An oil bottle for a yacht's steering drive stands upright against a bulkhead, and it must snap in and out by hand. It is a plastic bottle 87 mm across, about 0.8 kg when full. A raised ring round it, 0.7 mm proud, starts 112 mm above its base and should rest on the holder's upper edge so the bottle can't slide down. The holder's gripping ends will be covered with a rubber sleeve 0.8 mm thick. Two 4 mm screws, driven from the front with the bottle out, fix it to the bulkhead. The air is salty and the boat slams. Make 400 a year, without a press tool.

A single strip does it: 301 spring steel, 0.8 mm thick and 22 mm wide, laser cut and bent, so no press tool is needed and salt does little harm.

The flat back has two 4.5 mm holes 38 mm apart. From there each arm rises at 72 degrees and then follows the bottle for 63 degrees at 44.3 mm radius, which is the bottle plus the rubber. The arms end 135 degrees round from the bulkhead, so the mouth is narrower than the bottle and each arm must spread about 16 mm to let it in.

As an 82 mm cantilever, an arm then sees 3 × 193,000 × 0.8 × 16/(2 × 82²) = about 550 MPa, which spring-temper 301 takes and soft stainless would not. The arms are also bent 12 degrees further inward for grip, which about doubles that and has to be tried. On the bottle, each arm presses with some 17 N. With the bottle out, the arms close to a mouth of about 24 mm and stand in front of the screws, so each is held some 12 mm aside while its screw is driven. The tips flare outward for 19 mm to guide the bottle in, and their corners are rounded to 4 mm for the hands. The flare turns through 100 degrees. With the arms bent in, one of 65 degrees would leave the free tips only 29 mm apart, and the bottle would meet them just 20 degrees off its path, where the rubber sticks instead of sliding outward. At 100 degrees the free tips stand some 55 mm apart, and the bottle meets them at arcsin(27.5/43.5) = 39 degrees. Half way in, the bowed arms give way only up to a friction of about 0.4, which dry rubber can exceed, so the rubber is wetted with soapy water before the bottle is pushed in.

The model, in build123d:

```python
"""Bottle clip, drawn as it sits on the bottle: when made, each arm is bent 12 degrees further inward at its root.

The back lies on the bulkhead at z = 0, and x runs along the upright bottle.
"""

import math
from build123d import *

BOTTLE_D = 87
CLIP_W = 22
CLIP_T = 0.8
CLIP_R = 5
CLIP_RISE = 72
CLIP_WRAP = 63
CLIP_FLARE = 100  # at 65 the free tips would stand too close for the bottle to part them
CLIP_FLARE_R = 6
CLIP_TIP = 19
CLIP_HOLE = 4.5
CLIP_PITCH = 38
CLIP_CORNER = 4
SHEATH_T = 0.8
BOTTLE_H = CLIP_T + BOTTLE_D / 2
CLIP_INSIDE = BOTTLE_D / 2 + SHEATH_T


def sind(a):
    return math.sin(math.radians(a))


def cosd(a):
    return math.cos(math.radians(a))


def strip_section(runs, t, start=(0, 0), heading=0, below=0.0):
    """The section of a strip whose underside starts there. Runs are a length, or (angle, inside radius), to the left if positive."""
    here, sides = Vector(*start), ([], [])
    left = lambda a: Vector(-sind(a), cosd(a))
    for run in runs:
        if isinstance(run, tuple):
            angle, radius = run
            arm = radius + t if angle > 0 else -radius
            centre = here + left(heading) * arm
            for edges, out in zip(sides, (-below, t + below)):
                edges.append(Edge.make_three_point_arc(*[centre - left(heading + angle * k / 2) * (arm - out) for k in range(3)]))
            heading += angle
            here = centre - left(heading) * arm
        else:
            there = here + Vector(cosd(heading), sind(heading)) * run
            for edges, out in zip(sides, (-below, t + below)):
                edges.append(Edge.make_line(here + left(heading) * out, there + left(heading) * out))
            here = there
    ends = [Edge.make_line(sides[0][k] @ u, sides[1][k] @ u) for k, u in ((0, 0), (-1, 1))]
    return Face(Wire([*sides[0], *sides[1], *ends]))


CLIP_SIDE = (BOTTLE_H - CLIP_INSIDE * cosd(CLIP_RISE) - CLIP_T - CLIP_R * (1 - cosd(CLIP_RISE))) / sind(CLIP_RISE)
CLIP_RUNS = [(CLIP_INSIDE - CLIP_R) * sind(CLIP_RISE) - CLIP_SIDE * cosd(CLIP_RISE), (CLIP_RISE, CLIP_R), CLIP_SIDE, (CLIP_WRAP, CLIP_INSIDE), 1, (-CLIP_FLARE, CLIP_FLARE_R), CLIP_TIP]


def make_clip_arm(runs, start=(0, 0), heading=0, skin=0.0):
    """One arm with its round-cornered tip, grown all over by skin."""
    with BuildPart() as arm:
        extrude(Plane.YZ * strip_section([*runs[:-1], runs[-1] + skin], CLIP_T, start, heading, skin), CLIP_W / 2 + skin, both=True)
        across = arm.edges().filter_by(lambda e: abs(e.length - CLIP_T - 2 * skin) < 0.01)
        fillet(across.group_by(Axis.Z)[-1], CLIP_CORNER + skin)
    return arm.part


with BuildPart() as clip:
    add(make_clip_arm(CLIP_RUNS))
    with Locations((0, CLIP_PITCH / 2, 0)):
        Cylinder(CLIP_HOLE / 2, 3 * CLIP_T, mode=Mode.SUBTRACT)
    mirror(about=Plane.XZ)

result = clip.part
```
